Each machine of a rail-guided type has four of these rollers, 120 a year, which catch a 40 mm square galvanised rail from both sides if the machine drifts; the other rail does the steering, with 1 mm of play to each side, so this one may lie 5 mm off its place without being touched. The roller turns on a 10 × 30 × 9 mm ball bearing whose upright axis stands 36 mm from the rail's flank, held from below by an M10 screw, with a spacer of 15 mm diameter above it. Measured down from the foot that carries it, the bearing lies at 16 to 25 mm and the flank at 3.5 to 43.5 mm; the side force is up to 220 N at 0.78 m/s, in wet, dusty furrows.

With the axis 36 mm from the flank, and 5 mm of rail error and 1 mm of steering play to pass, the radius may be at most 30 mm. I take 30 mm, which leaves a 6 mm gap.

Acetal suits a roller that runs wet, without grease, against zinc: it takes up little water and doesn't scrape the coating. At 120 a year, turning from rod needs no mould.

The roller is 24 mm high, so it stays on the flank when the machine rides a little high or low. The bearing goes in from below against a 6 mm lip, whose 24 mm bore clears the spacer. The seat is 0.08 mm under the bearing's size, because plastic gives. A press fit in plastic can creep, so a circlip in a 31.4 × 1.3 mm groove also holds the bearing. Both rims have chamfers of 2 mm; the lower one helps the roller past the rail's top edge when the machine is set down on its rails.

The model, in FreeCAD:

```python
"""Far roller, about its axis. z points up, and z = 0 is the roller's upper face, 10 mm below the foot that carries it."""

import FreeCAD as App
import Part
from FreeCAD import Vector

LEAD_IN = 0.5
PRESS = 0.02
FAR_ROLLER_D = 60
ROLLER_HIGH = 24
ROLLER_LIP = 6
CIRCLIP_GROOVE = 31.4
CIRCLIP_SLOT = 1.3
BEARINGS = {6001: (12, 28, 8, 17.1), 6004: (20, 42, 12, 27), 6200: (10, 30, 9, 16.4), 6201: (12, 32, 10, 18.4), 6807: (35, 47, 7, 39)}  # bore, outside, width, inner ring
Z = Vector(0, 0, 1)


def spin(*corners):
    """Revolves corners (r, z) about z."""
    points = [Vector(r, 0, z) for r, z in corners]
    face = Part.Face(Part.makePolygon(points + points[:1]))
    return face.revolve(Vector(0, 0, 0), Z, 360)


def rod(d, a, b):
    """A cylinder from point a to point b."""
    way = Vector(*b) - Vector(*a)
    return Part.makeCylinder(d / 2, way.Length, Vector(*a), way)


CIRCLIP_DEEP = ROLLER_LIP + BEARINGS[6200][2]


def roller(d):
    seat = BEARINGS[6200][1] / 2 - 2 * PRESS
    body = spin(
        (seat, -ROLLER_HIGH + LEAD_IN),
        (seat + LEAD_IN, -ROLLER_HIGH),
        (d / 2 - 2, -ROLLER_HIGH),
        (d / 2, -ROLLER_HIGH + 2),
        (d / 2, -2),
        (d / 2 - 2, 0),
        (seat - 3, 0),
        (seat - 3, -ROLLER_LIP),
        (seat, -ROLLER_LIP),
    )
    return body.cut(rod(CIRCLIP_GROOVE, (0, 0, -CIRCLIP_DEEP), (0, 0, -CIRCLIP_DEEP - CIRCLIP_SLOT)))


result = roller(FAR_ROLLER_D)
Part.show(result)
```
